In a hand-held claw, a pair of flat links ties each of the four fingers to the body, one on either side. From one pivot to the other is 64.6 mm. At both pivots the pair straddles a piece 8 mm thick with a 6.3 mm hole, leaving 0.2 mm free on each side. One M3 x 16 thread-forming screw with a 5.6 mm head holds the pair together at each pivot. The heads lie on opposite sides at the two ends, and there is no nut. The screws must be tight while finger and body stay free to turn a few tens of degrees. Each link may be pulled with 72 N or squeezed with 75 N along its length. They work in dry rooms, and 240 are wanted a year, preferably all the same.

With the screw heads on opposite sides, one shape can serve both sides of the pair. One eye has a 3.4 mm clearance hole and the other a 2.5 mm pilot hole, and the partner lies head to tail.

To keep the joint free under a tight screw, each eye carries a journal 6 mm across and 4.2 mm high. Two of them butt and hold the links 8.4 mm apart, so the screw clamps journal on journal. Link and journal together give the thread 7.2 mm of PLA.

The strip is 8.5 x 3 mm with eyes of 11 mm. A pull of 72 N on the 22 mm² left beside the clearance hole is about 3 MPa. As a pin-ended strut it buckles above 100 N, against 75 N.

It is printed solid, flat on its outer face with the journals up, so the pull runs along the layers. One jig drills both eyes.

The model, in CadQuery:

```python
"""Link. Z = 0 is its outer face. A screw passes the eye at -X and threads into its partner's eye at +X: a pair lies head to tail."""

from math import cos, radians, sin, sqrt
import cadquery as cq

EDGE = 0.5  # broken edges and lead-ins
CLEAR_HOLE = 3.4  # ISO 273, medium
PILOT_HOLE = 2.5  # for a thread-forming screw
PIN_R = 23.3  # from the claw's axis to the links' pin on the body, and to the pin at the finger's root
HUB_Z = 44.5  # from the one pin to the other, along the claw's axis
BAR = 8
ROOT_ANGLE = 64.5
EYE_BLEND = 6
KNUCKLE_AT = 31.5  # from the root's pin to the links' pin
LINK_T, LINK_W, EYE_D = 3, 8.5, 11
SIDE_PLAY = 0.2  # each side of the piece between a pair
JOURNAL_D = 6
GAP = BAR / 2 + SIDE_PLAY  # inner face of the links, from the middle of the pair
CHEEK = GAP + LINK_T  # outer face of the links
JOURNAL_LEAD = 0.3  # on the journals' ends


def step(length, angle):
    return cq.Vector(length * sin(radians(angle)), length * cos(radians(angle)))


ANCHOR, ROOT = cq.Vector(PIN_R, 0), cq.Vector(PIN_R, HUB_Z)
KNUCKLE = ROOT + step(KNUCKLE_AT, ROOT_ANGLE)
LINK_LENGTH = (KNUCKLE - ANCHOR).Length

eyes = [(-LINK_LENGTH / 2, 0), (LINK_LENGTH / 2, 0)]
tip_x = LINK_LENGTH / 2 + EYE_D / 2
neck_x = LINK_LENGTH / 2 - sqrt((EYE_D / 2) ** 2 - (LINK_W / 2) ** 2)  # where the sides meet the eyes

link = (
    cq.Workplane("XY")
    .moveTo(-neck_x, -LINK_W / 2)
    .lineTo(neck_x, -LINK_W / 2)
    .threePointArc((tip_x, 0), (neck_x, LINK_W / 2))
    .lineTo(-neck_x, LINK_W / 2)
    .threePointArc((-tip_x, 0), (-neck_x, -LINK_W / 2))
    .close()
    .extrude(LINK_T)
    .edges("|Z")
    .fillet(EYE_BLEND)
    .faces("<Z or >Z")
    .edges()
    .chamfer(EDGE)
)

# journals, each half as long as the gap between a pair
journals = cq.Workplane("XY").pushPoints(eyes).circle(JOURNAL_D / 2).extrude(CHEEK)
link = link.union(journals).faces(">Z").edges().chamfer(JOURNAL_LEAD)

for eye, hole in zip(eyes, (CLEAR_HOLE, PILOT_HOLE)):
    link = link.cut(cq.Workplane("XY").center(*eye).circle(hole / 2).extrude(CHEEK))

result = link
```
